- Purpose: holds a fabric back panel, with a 1.3 kg drive behind it, off the wearer's spine and shirt.
- Two screws come through the panel at each pad, 64 mm apart. On the wearer's side each has a washer 12 mm across and a button head; together they stand 2.7 mm high.
- The wearer must not feel them.
- The panel's edge lies 19 mm from the line through the screws at the lower position; sideways there is at least 55 mm from the middle.
- All of the harness and drive must stay within 80 mm of the back, and the rest takes 63 mm.
- Two positions in each harness, so 10 a year.

Comfort here means keeping 2.7 mm of screw head away from the back even when the pad is squeezed. Closed-cell foam 8 mm thick leaves 5.3 mm over the heads at rest, and brings the total depth to 71 mm of the 80 allowed.

The heads sit in 14 mm holes, which clear the 12 mm washers by 1 mm all round. The screws can therefore be reached with the pad in place, and the foam isn't pinched under them.

The pad is 100 x 36 mm. That leaves 11 mm of foam round each hole, at the sides as well as the ends, and stays 1 mm inside the panel's lower edge. Corners of 12 mm radius keep it from peeling where clothing drags across it. The blank is flat and the same at both positions. It is laser-cut from sheet and glued on.

The part in FreeCAD (millimetres):

```python
"""Back pad."""

import FreeCAD as App
import Part
from FreeCAD import Vector

BACK_PAD_T = 8
NUT_ROOM = 10
PAD_SIZE = (100, 36)
PAD_SCREWS = (-32, 32)
UP = Vector(0, 0, 1)


def rounded_rectangle(length, width, radius):
    x, y = length / 2, width / 2
    k = radius * (1 - 0.5 ** 0.5)
    points = [
        Vector(x - radius, -y, 0), Vector(x - k, -y + k, 0), Vector(x, -y + radius, 0),
        Vector(x, y - radius, 0), Vector(x - k, y - k, 0), Vector(x - radius, y, 0),
        Vector(-x + radius, y, 0), Vector(-x + k, y - k, 0), Vector(-x, y - radius, 0),
        Vector(-x, -y + radius, 0), Vector(-x + k, -y + k, 0), Vector(-x + radius, -y, 0),
    ]
    edges = []
    for i in range(0, 12, 3):
        start, middle, end = points[i:i + 3]
        edges.append(Part.Arc(start, middle, end).toShape())
        edges.append(Part.LineSegment(end, points[(i + 3) % 12]).toShape())
    return Part.Face(Part.Wire(edges))


def back_pad_blank():
    return rounded_rectangle(*PAD_SIZE, 12)


blank = back_pad_blank()
pad = blank.extrude(UP * BACK_PAD_T)
for x in PAD_SCREWS:
    pad = pad.cut(Part.makeCylinder((NUT_ROOM + 4) / 2, BACK_PAD_T, Vector(x, 0, 0)))

result = pad
Part.show(result)
```
